Each side of a cutting table is closed by a skirt made of three lengths, welded into one smooth face. This is the end length that closes against a corner.

- Room along the side: 1097.3 mm. The press brake takes 1250 mm.
- The section continues that of the middle length: outer face from 217 to 608 mm above the floor, with a flange 34 mm deep turned in at top and bottom.
- Three M5 screws from below hold the lower flange, 21.5 mm in from the outer face, at the middle of the length and 420 mm to each side.
- At the free end the wall laps over a vertical corner sheet, which reaches up to 33 mm in from that end. One M5 screw joins them, 11 mm from the end and 587 mm up.
- The same piece must serve both sides of the table.

Turned-in flanges would run into the corner sheet. So both are cut away over the last 36 mm, 3 mm more than the sheet's reach, and the bare wall becomes a flat tab. The tab is about 383 mm high, since the bends go with the flanges. A 5.5 mm hole takes the corner screw.

The rest is a plain channel in 1.52 mm DC01, laser-cut and folded, with three 5.5 mm holes in the lower flange. Its one-piece length suits the brake.

Turned half round, the piece closes the rear corner on one side of the table and the front corner on the other.

The model, in build123d:

```python
"""Trailing skirt."""

import math
from typing import NamedTuple
from build123d import *

UP = (0, 0, 1)
RIGHT = (1, 0, 0)
LEFT = (-1, 0, 0)
REAR = (0, 1, 0)
SIDES = (1, -1)
LOW = (Align.CENTER, Align.CENTER, Align.MIN)


class Screws(NamedTuple):
    """A pattern of like screws: where their heads bear, and the way their shanks point."""
    head: str
    d: int
    length: int
    way: tuple
    points: list


def row(count, pitch, middle=0):
    return [middle + (k - (count - 1) / 2) * pitch for k in range(count)]


def against(way):
    return tuple(-w for w in way)


SKIN = 1.52
CLEAR = {3: 3.4, 4: 4.5, 5: 5.5, 6: 6.6, 8: 9}  # ISO 273
COUNTERBORE = {3: 6.5, 4: 8, 5: 10, 6: 11, 8: 15}
BED_X = 925
LEG = 100
LEG_X = 840
LEG_YS = (76, 1678, 3280)
OUTER_X = LEG_X + LEG / 2
SKIRT_Z = 217
SKIRT_TOP = 608
SKIRT_Y = 32
SKIRT_FLANGE = 34
SKIRT_TAB = 36
BATTEN = 30
SKIRT_L = 2 * (LEG_YS[1] - SKIRT_Y) / 3  # three lengths, TIG stitched, filled and ground flush
SKIRT_SCREWS = Screws("button", 5, 8, UP, [(OUTER_X + BATTEN / 2, y, SKIRT_Z) for y in row(3, 420)])
CORNER_SCREWS = Screws("button", 5, 8, LEFT, [(BED_X + SKIN, s * (1.5 * SKIRT_L - 11), 587) for s in SIDES])


def at(point, way=UP, x_way=None):
    return (Plane(point, x_way, way) if x_way else Plane(point, z_dir=way)).location


def block(xs, ys, zs, mode=Mode.ADD):
    with Locations((sum(xs) / 2, sum(ys) / 2, sum(zs) / 2)):
        Box(abs(xs[1] - xs[0]), abs(ys[1] - ys[0]), abs(zs[1] - zs[0]), mode=mode)


def rounds(points, way, d, length, mode=Mode.ADD):
    with Locations(*[at(p, way) for p in points]):
        Cylinder(d / 2, length, align=LOW, mode=mode)


def holes(points, way, d, depth):
    rounds(points, way, d, depth, Mode.SUBTRACT)


def clearance(screws, sunk=False):
    holes(screws.points, screws.way, CLEAR[screws.d], screws.length)
    if sunk:
        holes(screws.points, against(screws.way), COUNTERBORE[screws.d], 40)


def shifted(screws, *places):
    """The same pattern, once at each place."""
    way = (places[0] * Pos(screws.way)).position - places[0].position
    return screws._replace(way=tuple(way), points=[tuple((place * Pos(p)).position) for place in places for p in screws.points])


def corner(a, b, c, radius, offset=0.0):
    """Start, middle and end of the arc that rounds corner b, moved to the left by offset."""
    u, v = (b - a).normalized(), (c - b).normalized()
    turn = math.atan2(u.cross(v).Z, u.dot(v))
    hand = math.copysign(1, turn)
    centre = b - u * radius * math.tan(abs(turn) / 2) + Vector(-u.Y, u.X) * radius * hand
    return [centre + Vector(w.Y, -w.X) * (radius * hand - offset) for w in (u, (u + v).normalized(), v)]


def face_through(stations):
    """A face whose rim runs through points and arcs."""
    edges = [Edge.make_three_point_arc(*s) for s in stations if len(s) == 3]
    edges += [Edge.make_line(s[-1], n[0]) for s, n in zip(stations, stations[1:] + stations[:1]) if (s[-1] - n[0]).length > 1e-6]
    return Face(Wire(edges))


def strip(points, t):
    """The section of a bent sheet: the metal lies left of the points. A third number is the inner radius, which else is t."""
    p, faces = [Vector(q[:2]) for q in points], []
    for offset in (0, t):
        ends = [[q + Vector(-w.Y, w.X).normalized() * offset] for q, w in ((p[0], p[1] - p[0]), (p[-1], p[-1] - p[-2]))]
        bends = [corner(a, b, c, (*q, t)[2] + t * ((b - a).cross(c - b).Z > 0), offset) for a, b, c, q in zip(p, p[1:], p[2:], points[1:])]
        faces.append([ends[0], *bends, ends[1]])
    return face_through(faces[0] + [s[::-1] for s in faces[1][::-1]])


def prism(way, span, section, mode=Mode.ADD):
    """Extrudes a section along x (drawn in y, z), y (drawn in x, z) or z."""
    plane = {RIGHT: Plane.YZ.offset(span[0]), REAR: Plane.XZ.offset(-span[0]), UP: Plane.XY.offset(span[0])}[way]
    extrude(plane * section, span[1] - span[0], dir=way, mode=mode)


def both(size):
    return (-size / 2, size / 2)


def make_middle_skirt():
    x = BED_X + SKIN
    with BuildPart() as skirt:
        prism(REAR, both(SKIRT_L), strip([(x - SKIRT_FLANGE, SKIRT_Z), (x, SKIRT_Z), (x, SKIRT_TOP), (x - SKIRT_FLANGE, SKIRT_TOP)], SKIN))
        clearance(SKIRT_SCREWS)
    return skirt.part


def make_leading_skirt():
    """The right side's front length and the left side's rear one: a flat tab laps over the corner."""
    with BuildPart() as skirt:
        add(make_middle_skirt())
        for z in (SKIRT_Z, SKIRT_TOP):
            block((OUTER_X, BED_X + 5), (-SKIRT_L / 2, SKIRT_TAB - SKIRT_L / 2), (z - 2.7 * SKIN, z + 2.7 * SKIN), Mode.SUBTRACT)
        clearance(shifted(CORNER_SCREWS, Pos(0, SKIRT_L)))
    return skirt.part


part = make_leading_skirt()
plane = Plane.XZ

with BuildPart() as other:
    add(part)
    mirror(about=plane, mode=Mode.REPLACE)

result = other.part
```
